A tension spring steers our vehicle, and its fixed end must be adjustable. An M12 bolt, held in a bracket, draws that end up by 58 mm. You design the piece that joins the bolt to the spring's hook.

Take the middle of the hook's wire as datum. The wire is 8 mm thick, and the hook is open, so that it slips from the side over a neck of up to 18 mm. The spring's coils are 54 mm across inside, on the hook's axis, and the bolt's free end must run inside them. The bracket's foot lies 43 mm below the datum. As the wheels steer, the spring swings by 13 degrees in the horizontal plane while the bolt stands still. The bolt points along the middle of that swing, and with the spring drawn up its tip lies 66 mm past the hook's pivot. The pull reaches 1.29 kN. The vehicle works indoors; one piece each, 300 vehicles a year.

The hook must swivel while the bolt stays put, so the piece is a small upright post with a groove for the hook and a tapped cross hole for the bolt. All but that hole is round, and it is turned from 24 mm bright mild steel bar, then zinc plated.

The groove is 10 mm high for the 8 mm wire, with a 16 mm neck. A 4 mm head above it keeps the hook from jumping off. The pull bends the neck's root with 1,290 x 5 = 6,450 N mm, only 16 MPa.

The M12 hole lies 14 mm below the hook's middle. That leaves 3 mm of metal between thread and groove, and the bolt's far side is 20 mm from the spring's axis at mid-swing. At either end of the swing the bolt's tip lies 66 x sin 6.5° = 7.5 mm to the side, and its far side √(14² + 7.5²) + 6 = 22 mm from the axis, still inside the coils' 27 mm radius. The body ends 26 mm below the datum, 17 mm clear of the bracket's foot.

CAD program (OpenSCAD, mm):

```openscad
// Barrel nut. The spring's hook swivels in its neck, whose middle is the origin.

$fn = 96;

SPRING_NECK = [18, 10];
BARREL_D = 24;
BARREL_NECK = 16;
BARREL_HEAD = 4;
BOLT_DROP = 14;   // the bolt passes that far under the hook
BOLT_HOLE = 12;
CHAMFER = 0.5;
eps = 0.01;

half = SPRING_NECK[1] / 2;
bottom = -BOLT_DROP - BARREL_D / 2;
top = half + BARREL_HEAD;

// The half section of the round piece, through [radius, z]
module half_section() {
    polygon([
        [0, bottom],
        [BARREL_D / 2 - CHAMFER, bottom],
        [BARREL_D / 2, bottom + CHAMFER],
        [BARREL_D / 2, -half],
        [BARREL_NECK / 2, -half],
        [BARREL_NECK / 2, half],
        [BARREL_D / 2, half],
        [BARREL_D / 2, top - CHAMFER],
        [BARREL_D / 2 - CHAMFER, top],
        [0, top]
    ]);
}

difference() {
    rotate_extrude() half_section();
    translate([0, 0, -BOLT_DROP])
        rotate([90, 0, 0])
            cylinder(d = BOLT_HOLE, h = BARREL_D + 2 * eps, center = true);
}
```
